The shoulder of a desktop robot arm turns between two posts. One is driven by a servo. This one is the idle side and only has to carry a pivot. Dimensions start at the shoulder axis.

- Pivot: a fixed brass sleeve of 4 mm diameter, which belongs to the arm. The arm swings half a turn on it. A flange and a lock nut stand 4 mm apart on either side of the post.
- Foot: a 3 mm disc whose top is 39 mm below the axis. It has two slots of 3.25 x 5.25 mm, 6 mm to either side of the centre line, and a 3.2 mm hole between them. An M3 x 12 screw comes up through that hole.
- Load: at most 1 N from the weight of arm and payload.
- A cross pillar of the arm passes about 30 mm from the axis, from level over the top to level.
- Pupils must be able to take the post off again with a screwdriver.
- Quantity: 3,000 a year, made by a sheet-cutting shop.

A flat post of 3 mm plywood, laser-cut and painted orange, fits the 4 mm between flange and nut and leaves 0.5 mm of room on each face.

The post is 21 mm wide with a round top about the axis. That leaves 8.4 mm of wood on either side of the 4.2 mm pivot slot and keeps well inside the sweep of the cross pillar. The sleeve has 0.2 mm of play to turn in. The slot is open at the top, and the arm's weight keeps the sleeve on its round floor. To climb out, the sleeve would have to rise more than 10 mm, which the arm's fixing to the servo on the other post prevents. That side alone takes an upward pull, so the robot shouldn't be lifted by its arm.

At the foot, two 5 mm tabs locate the post in the disc. Their lower corners are cut off by 0.5 mm to lead them in. The screw can't thread into the edge of plywood, so a T-slot holds an M3 nut 3 mm above the disc. The nut pocket is 5.75 x 2.65 mm and keeps the nut from turning, so one screwdriver frees the foot. With a closed pivot hole that wouldn't be enough: the arm's lock nut would trap the post on the sleeve, turn with the pivot's screw and need a 5.5 mm spanner. That is why the pivot slot is open. With the arm about level, pupils undo the screw that holds the cross pillar to the side of the arm that carries the sleeve. That side then swings up about the elbow and takes the sleeve out of the slot, with flange and nut still tight. The foot screw's head lies under the disc, so next the arm comes off the other post and the disc off the turntable's servo, each held by one M2 centre screw. Then the foot screw comes out and the post lifts off the disc. A screwdriver with tips for M2 and M3 screws is the only tool. The screw stands 9 mm above the disc and its slot is 9.5 mm deep, so the post is drawn down before the screw bottoms.

The model, in build123d:

```python
"""Right upright."""

from build123d import *

PLY = 3
TAB_PLAY, TAB_LEAD = 0.25, 0.5  # play of the nut in its pocket; a tab's corners are cut off to lead it in
M3_HOLE = 3.2
NUT_AF = 5.5
NUT_H = 2.4
PIVOT_SLOT = 4.2  # open at the top, so that the post slides off the sleeve with the lock nut in place
UPRIGHT_W, SHOULDER_H = 21, 39
FOOT_TAB, FOOT_TAB_AT = 5, 6
T_SLOT_H, T_NUT_AT = 9.5, 3


def upright_outline():
    """The shoulder's axis is at the origin; two tabs and a T-slot at the foot."""
    with BuildSketch() as upright:
        Circle(UPRIGHT_W / 2)
        Rectangle(UPRIGHT_W, SHOULDER_H, align=(Align.CENTER, Align.MAX))
        with Locations((-FOOT_TAB_AT, -SHOULDER_H), (FOOT_TAB_AT, -SHOULDER_H)):
            Rectangle(FOOT_TAB, PLY, align=(Align.CENTER, Align.MAX))
        chamfer(upright.vertices().group_by(Axis.Y)[0], TAB_LEAD)
        with Locations((0, -SHOULDER_H)):
            Rectangle(M3_HOLE, T_SLOT_H, align=(Align.CENTER, Align.MIN), mode=Mode.SUBTRACT)
        with Locations((0, T_NUT_AT - SHOULDER_H)):
            Rectangle(NUT_AF + TAB_PLAY, NUT_H + TAB_PLAY, align=(Align.CENTER, Align.MIN), mode=Mode.SUBTRACT)
    return upright.sketch


with BuildPart() as upright:
    with BuildSketch():
        add(upright_outline())
        with Locations((0, UPRIGHT_W / 2)):  # the slot's round floor is about the axis; its other end lies above the post
            SlotCenterToCenter(UPRIGHT_W, PIVOT_SLOT, rotation=90, mode=Mode.SUBTRACT)
    extrude(amount=PLY)

result = upright.part
```
